A cassette of wafers, 1.9 kg full, stands on the floor of a carrying pod, and this guide locates it from behind. The cassette's crossbar is 12.7 mm wide and runs left to right, centred on the datum line y = 0; the guide must stop it at y = 6.5 mm. The guide's body belongs round y = 34 mm and must stand between the cassette's side rails, so it may be 120 mm long at most. A sideways jolt of 1 g puts 19 N on it. The floor is a 3.5 mm plate that has to stay sealed. The guide must drain static charge from the cassette, and shed nothing into the wafers' air. We need 5,000 a year.

From the guide's front face to the stop line is 18 mm, which two low feet bridge. They are 13 mm wide, 4 mm high and 94 mm apart, and end at y = 6.5 mm, which leaves 0.15 mm beside a centred bar.

The body is a 116 x 14 x 12.5 mm bar with a raised face toward the crossbar. Its top edges have 2 mm chamfers that lead the cassette in. Conductive PC drains the charge, and injection moulding gives the hollow underside with 2.2 mm walls.

Two bosses, 76 mm apart, take 2.9 mm tapping screws from below. The holes in the bosses are blind, so only the floor's own two holes need sealing, and no screw head faces the wafers.

CAD program (CadQuery, mm):

```python
"""Long guide, standing on the floor at z = 0. Its own y = 0 lies at the brief's y = 34 mm.
Its ends stand between the cassette's rails, and its feet end just behind the crossbar."""

import cadquery as cq

DRAFT, FINE_DRAFT = 1, 0.6
RIB = 2
BAR_W = 12.7
BAR_PLAY = 0.3
SLOT_Y = (BAR_W + BAR_PLAY) / 2
LONG_GUIDE_Y, LONG_GUIDE, LONG_SCREW_PITCH = 34, (116, 14, 12.5), 76
GUIDE_WALL, GUIDE_CHAMFER = 2.2, 2
LONG_FACE = (96, 2.5)
FOOT_X = 47
FOOT_W = 13
FOOT_H = 4
SMALL_PILOT = 2.55


def block(length, width, height, radius):
    """A drafted pad or pocket with rounded corners."""
    plan = cq.Sketch().rect(length, width).vertices().fillet(radius)
    return cq.Workplane("XY").placeSketch(plan).extrude(height, taper=DRAFT)


def chamfered(length, width, height, radius, edge):
    """A bar with rounded corners and a chamfered top that leads the cassette in."""
    return block(length, width, height, radius).faces(">Z").edges().chamfer(edge)


def guide_bar(body, length, width, height, face_length, proud, screw_pitch):
    """A bar with a raised face, hollow from below round two screw bosses."""
    top, face_width = height - GUIDE_WALL, proud + 6
    face_y = (face_width - width) / 2 - proud
    face_pocket = (
        cq.Workplane("XY", origin=(0, face_y, 0))
        .rect(face_length - 2 * GUIDE_WALL, face_width - 2 * GUIDE_WALL)
        .extrude(top - 1, taper=DRAFT)
    )
    bosses = (
        cq.Workplane("XY", origin=(0, 0, top))
        .workplane(invert=True)
        .rarray(screw_pitch, 1, 2, 1)
        .circle(7.5 / 2)
        .extrude(top, taper=FINE_DRAFT)
    )
    ribs = (
        cq.Workplane("XY", origin=(0, -proud / 2, top))
        .workplane(invert=True)
        .rarray(screw_pitch, 1, 2, 1)
        .rect(RIB, width + proud - GUIDE_WALL)
        .extrude(top - 1, taper=DRAFT)
    )
    pilots = (
        cq.Workplane("XY")
        .rarray(screw_pitch, 1, 2, 1)
        .circle(SMALL_PILOT / 2)
        .extrude(top, taper=FINE_DRAFT)
    )
    return (
        body.union(chamfered(length, width, height, 5, GUIDE_CHAMFER))
        .union(chamfered(face_length, face_width, height - 1, 2, 0.8).translate((0, face_y, 0)))
        .cut(face_pocket)
        .cut(block(length - 2 * GUIDE_WALL, width - 2 * GUIDE_WALL, top, 2.8))
        .union(bosses)
        .union(ribs)
        .cut(pilots)
    )


reach = LONG_GUIDE_Y - SLOT_Y
foot = chamfered(FOOT_W, reach, FOOT_H, 3, 1)
feet = foot.translate((-FOOT_X, -reach / 2, 0)).union(foot.translate((FOOT_X, -reach / 2, 0)))

result = guide_bar(feet, *LONG_GUIDE, *LONG_FACE, LONG_SCREW_PITCH)
```
